Two of the four rotors on a 155 g drone turn clockwise, seen from above, and each has two of these blades. A blade swings freely on a post 2.9 mm across and 4.4 mm high, 5 mm from the shaft; its twin's post is opposite. A screw with a 4.2 mm head closes the post's top. The motor's flat top, 18.4 mm across, is just under the blade. Each rotor must lift 39 g at about 6,900 rpm for little power, and twice that at 10,000 rpm. The next rotor's axis is 144 mm away, and it carries rotors of the same size. At the front, the body's shoulder comes within 65 mm of the shaft, about 3 mm lower than the blade. The blade will hit walls and furniture, and owners replace it themselves. Four on each aircraft make 400,000 a year, besides spares.

A large disc hovers on less power, so the blade reaches 57.4 mm from its hinge. That makes a 125 mm rotor and leaves 19 mm to the next one. Seen from above, it leaves only 3 mm to the body's shoulder, which is the tighter limit.

The chord is widest, 14.3 mm, between 18 and 26 mm from the hinge, and shrinks to 4.9 mm at the tip. The pitch falls from 19 to 9 degrees as the speed rises outward. Thickness goes from 1.25 mm near the root to 0.7 mm, with 0.4 mm edges.

I mould it in PA6, which bends in a crash where a stiffer plastic would snap. The gate is at the hub, so the melt runs along the span.

At 10,000 rpm a blade of about 0.6 g, centred some 27 mm from the shaft, pulls with roughly 18 N. The hub is 6.2 mm across around a 3.06 mm bore, with 13 mm² of wall, and the blade leaves it with about 6 mm², so the pull makes about 3 MPa. It is 4.2 mm high on a 4.4 mm post, so the tightened screw leaves it free to swing. The trailing edge stays above the hub's foot and clears the motor.

The two anticlockwise rotors take this blade's mirror image on the same posts, and without a mark an owner can't tell which is which. A swapped blade pushes down instead of up, and the drone tips over at take-off. So the blade has a letter A on its top, 3 mm high and raised by 0.2 mm, 12 mm from the hinge. The letter stays below the leading edge, so it takes no height, and both blades of a rotor carry it, so they still balance. I ask the mirror image's designer for a B of the same size in the same place.

Each arm needs the letter of its blades too, or an owner can't tell which rotor takes which. The arm's rim round the motor is under 3 mm wide, too narrow for it. I ask the arms' designer for a letter of the same size on top of the arm's ridge, 16 mm from the shaft: A on the front left and rear right arms, B on the other two.

The model, in FreeCAD:

```python
"""Blade A."""

import math
import FreeCAD as App
import Part
from FreeCAD import Vector

DRAFT = math.tan(math.radians(1))
BLADE_POST = 2.9
BLADE_ROWS = [(1.9, 1.9, -1.9, 10, 1.7), (6.5, 3.3, -4.2, 17, 1.25), (12, 5.2, -6.9, 19, 1.0), (18, 6.1, -8.2, 17.5, 0.9), (26, 6.1, -8.2, 15, 0.85),
              (36, 5.2, -7.0, 12.5, 0.8), (46, 4.0, -5.0, 10.5, 0.75), (57.4, 2.4, -2.5, 9, 0.7)]
BLADE_HUB_D, BLADE_HUB_H, BLADE_Z, BLADE_EDGE = 6.2, 4.2, 2.9, 0.4
LETTER_AT, LETTER_RISE = Vector(12, 0.85, 0), 0.2      # in the middle of the chord


def pin(x, y, root, tip, d, draft=0.6 * DRAFT):
    """A drafted boss or core pin, d across at its tip."""
    length = abs(tip - root)
    return Part.makeCone(d / 2 + draft * length, d / 2, length, Vector(x, y, root), Vector(0, 0, tip - root))


def polygon(points):
    """A flat face with the given corners."""
    return Part.Face(Part.makePolygon(points + points[:1]))


def blade_section(row):
    """A cambered section."""
    x, lead, trail, pitch, thick = row
    slope, camber = math.tan(math.radians(pitch)), 0.035 * (lead - trail)
    middle = (lead + trail) / 2

    def at(y, up):
        return Vector(x, y, BLADE_Z + slope * (y - middle) + up - camber / 2)

    edge = BLADE_EDGE / 2
    return Part.Wire([
        Part.Arc(at(lead, edge), at(middle, camber + thick / 2), at(trail, edge)).toShape(),
        Part.makeLine(at(trail, edge), at(trail, -edge)),
        Part.Arc(at(trail, -edge), at(middle, camber - thick / 2), at(lead, -edge)).toShape(),
        Part.makeLine(at(lead, -edge), at(lead, edge)),
    ])


def make_blade_b():
    """Turns anticlockwise, seen from above in flight."""
    # solid, not ruled, not closed, degree up to 8
    blade = Part.makeLoft([blade_section(row) for row in BLADE_ROWS], True, False, False, 8)
    profile = [(0, 0), (BLADE_HUB_D / 2 - 0.1, 0), (BLADE_HUB_D / 2, 1.5), (BLADE_HUB_D / 2, BLADE_HUB_H - 0.2),
               (BLADE_HUB_D / 2 - 0.2, BLADE_HUB_H), (0, BLADE_HUB_H)]
    hub = polygon([Vector(x, 0, z) for x, z in profile]).revolve(Vector(0, 0, 0), Vector(0, 0, 1), 360)
    blade = blade.fuse(hub).removeSplitter()
    return blade.cut(pin(0, 0, -0.1, BLADE_HUB_H + 0.1, BLADE_POST + 0.16, 0.5 * DRAFT))


part = make_blade_b()

twin = part.mirror(Vector(0, 0, 0), Vector(0, 1, 0))

# The letter A, 3 high, follows the blade's top; it is added after the mirroring, as the other blade is to have a B
outline = [(1.3, -1.5), (0.3, 1.5), (-0.3, 1.5), (-1.3, -1.5), (-0.75, -1.5), (-0.48, -0.7), (0.48, -0.7), (0.75, -1.5)]
opening = [(-0.32, -0.2), (0.32, -0.2), (0, 0.75)]
up = Vector(0, 0, 2 * BLADE_HUB_H)
letter = polygon([LETTER_AT + Vector(x, y, 0) for x, y in outline]).extrude(up)
letter = letter.cut(polygon([LETTER_AT + Vector(x, y, 0) for x, y in opening]).extrude(up))
letter = letter.common(twin.translated(Vector(0, 0, LETTER_RISE)))

result = twin.fuse(letter).removeSplitter()
Part.show(result)
```
